A brittle ferrite ring has to ride on the end of a motor shaft without cracking or coming loose. The ring is 20 mm outside, 14 mm in the bore and 6 mm long.

The shaft's tail is 6.98 mm in diameter and has an M3 thread in its end. Measured from that end, the ring must cover the stretch from 1.5 mm beyond the shaft to 3.5 mm back along it, where the pick-up sits, 1 mm outside the ring. A cap closes the space 4.4 mm beyond the shaft's end, and the fixing has to fit inside that. The speed is up to 1700 rpm, both ways, and the temperature runs from -10 to 90 °C. A fitter must be able to take the ring off and put it back. We make 20,000 motors a year.

Heat decides the material. Steel grows only about 2e-6 per K more than ferrite, so from 20 to 90 °C the ring is stretched by 2e-6 × 70 × 160 GPa = 22 MPa. Brass grows over four times as far ahead of it and could split it. Free-cutting steel turns quickly from bar.

The seat is 13.9 mm across, which leaves 0.05 mm all round for epoxy, so nothing is pressed into the ferrite. A flange, 16 mm across and 1.5 mm thick, sets the ring's position.

The 7 mm bore is 5.9 mm deep and centres the bush on the shaft. Its 1.6 mm floor rests on the shaft's end, and an M3 screw through a 3.4 mm hole holds it. The screw needs medium-strength thread lock: it keeps the screw from working loose as the shaft reverses, and a fitter can still undo it. The ring then reaches 1.6 mm beyond the shaft and 4.4 mm back. A low button head leaves about 1.1 mm to the cap. The outside is zinc plated; bore and seat stay bare for fit and glue.

CAD program (build123d, mm):

```python
"""Magnet bush. z = 0 is the outer face of its floor, 1.6 mm beyond the shaft's end; z runs back along the shaft."""

from build123d import *

M3_CLEAR = 3.4
TAIL_BORE = 7
GLUE = 0.1
MAGNET_BORE = 14
MAGNET_HIGH = 6
BUSH_FLOOR = 1.6
BUSH_FLANGE_D = 16
BUSH_FLANGE = 1.5


def outline(points, plane=Plane.XZ):
    """A closed sketch; a third number rounds that corner."""
    with BuildSketch() as sketch:
        with BuildLine():
            Polyline([p[:2] for p in points], close=True)
        make_face()
        for x, y, radius in (p for p in points if len(p) == 3):
            fillet(sketch.vertices().sort_by_distance((x, y, 0))[0], radius)
    return plane * sketch.sketch


skin, bore, top = (MAGNET_BORE - GLUE) / 2, TAIL_BORE / 2, MAGNET_HIGH + BUSH_FLANGE
with BuildPart() as bush:
    revolve(outline([(M3_CLEAR / 2, 0), (skin - 0.3, 0), (skin, 0.3), (skin, MAGNET_HIGH), (BUSH_FLANGE_D / 2, MAGNET_HIGH), (BUSH_FLANGE_D / 2, top), (bore + 0.3, top),
                     (bore, top - 0.3), (bore, BUSH_FLOOR), (M3_CLEAR / 2, BUSH_FLOOR)]), Axis.Z)

result = bush.part
```
